This beam runs along one side of a spraying drone, joins a front and a rear arm fork, and carries the tank. Datum: beam centre, y to the tail, z up.

- Forks bolt outside, cross members inside, 30 mm apart. The cross members are 60 mm high and flush with the beam.
- Fork patterns centre on y ±268; the forks reach 46 mm further out. Axis u points to mid-beam, rising 5.5° at the front, falling 5.5° at the rear. M6 screws: u -14 and 36, ±17 across. 6 mm pins: u 0, ±20. 30 mm cable seal: u 18.
- Underneath: M4 leg screws at y ±200 and ±244, 18 apart; 6 mm rivet nuts at y -150, -70, 60, 175.
- M6 tank screws pass upright at y -175 and 5, with scatter.
- 10 mm sleeves cross at y ±98 and ±142.
- A solid aluminium insert, 25.8 x 55.8 mm, fills the last 124 mm of each end. It backs the walls, and is tapped for the leg screws and the fork screws at u 36.
- All screw threads lie in other parts.
- Lift: 370 N per end, 717 mm from centre.
- 800 a year.

The neighbours set a 30 x 60 mm outside, and the load is mostly bending in the tall direction, so a box section fits. I take 6063-T6 with a 2 mm wall, sawn to 628 mm so that it ends about where the forks do.

The worst section is at the tank screw near the middle, where a 9 mm hole goes through top and bottom. There the bending is at most 370 N x 0.712 m = 263 N m, which gives 61 MPa, well inside what the alloy bears. The 9 mm leaves an M6 screw 1.5 mm of room each way for the tank's scatter.

Fork, seal and sleeve holes go through both side walls, so each pair is drilled in line. Leg and rivet-nut holes pierce only the bottom wall. The rear fork pattern is the front one turned half a turn about the beam's crosswise axis. Since every side hole goes right through, the same beam fits left and right.

The model, in FreeCAD:

```python
"""Side beam."""

import math
import FreeCAD as App
import Part
from FreeCAD import Vector

BEAM_W = 30
BEAM_H = 60
BEAM_WALL = 2
BEAM_END = 314
SLEEVE_D = 10
SLEEVE_PLAY = 0.2
GROMMET_HOLE = 30
RIVET_NUT_HOLE = 6
LOOP_Y = (-150, -70, 60, 175)
PAD_Y = -85
TANK_SCREW_PITCH = 180
TANK_SCREW_Y = [PAD_Y + k * TANK_SCREW_PITCH / 2 for k in (1, -1)]
PIVOT_Y = 268
PIVOT_LEAN = 5.5
FORK_BOLT_Y = (-14, 36)
FORK_BOLT_Z = 17
CABLE_Y = 18
FORK_DOWEL_D = 6
FORK_DOWEL_Z = 20
CLIP_Y = 120
CLIP_PITCH = 44
LEG_Y = 222
MOUNT_SCREWS = (18, 44)
CLEAR = {3: 3.4, 4: 4.5, 5: 5.5, 6: 6.6}


def sin(angle):
    return math.sin(math.radians(angle))


def cos(angle):
    return math.cos(math.radians(angle))


def turned(x, y, angle):
    return x * cos(angle) - y * sin(angle), x * sin(angle) + y * cos(angle)


def grid(dx, dy):
    return [(i * dx / 2, j * dy / 2) for i in (1, -1) for j in (1, -1)]


def on_beam(y, z):
    """Turns a point of the front fork's pattern (u, across) to the beam's y and z, from the pattern's centre."""
    return turned(y, z, PIVOT_LEAN)


FORK_DOWELS = [(0, k * FORK_DOWEL_Z) for k in (1, -1)]


def side_beam_holes():
    """(y, z, d) of the holes through both walls."""
    holes = [(y, 0, SLEEVE_D + SLEEVE_PLAY) for end in (1, -1) for y in (end * CLIP_Y - CLIP_PITCH / 2, end * CLIP_Y + CLIP_PITCH / 2)]
    for y, z, d in [(CABLE_Y, 0, GROMMET_HOLE), *[(y, k * FORK_BOLT_Z, CLEAR[6]) for y in FORK_BOLT_Y for k in (1, -1)], *[(y, z, FORK_DOWEL_D) for y, z in FORK_DOWELS]]:
        y, z = on_beam(y, z)
        holes += [(y - PIVOT_Y, z, d), (PIVOT_Y - y, -z, d)]
    return holes


MOUNT_HOLES = [(x, end * LEG_Y + y) for end in (1, -1) for x, y in grid(*MOUNT_SCREWS)]
LOOP_HOLES = [(0, y) for y in LOOP_Y]
TANK_SCREW_HOLE = 9  # room for the scatter of a rotomoulding


def make_side_beam():
    inner_w = BEAM_W - 2 * BEAM_WALL
    inner_h = BEAM_H - 2 * BEAM_WALL
    beam = Part.makeBox(BEAM_W, 2 * BEAM_END, BEAM_H, Vector(-BEAM_W / 2, -BEAM_END, -BEAM_H / 2))
    beam = beam.cut(Part.makeBox(inner_w, 2 * BEAM_END, inner_h, Vector(-inner_w / 2, -BEAM_END, -inner_h / 2)))
    bores = []
    for y, z, d in side_beam_holes():
        bores.append(Part.makeCylinder(d / 2, BEAM_W, Vector(-BEAM_W / 2, y, z), Vector(1, 0, 0)))
    for holes, d in ((MOUNT_HOLES, CLEAR[4]), (LOOP_HOLES, RIVET_NUT_HOLE)):
        for x, y in holes:
            bores.append(Part.makeCylinder(d / 2, BEAM_WALL, Vector(x, y, -BEAM_H / 2)))
    for y in TANK_SCREW_Y:
        bores.append(Part.makeCylinder(TANK_SCREW_HOLE / 2, BEAM_H, Vector(0, y, -BEAM_H / 2)))
    return beam.cut(bores)


result = make_side_beam()
Part.show(result)
```
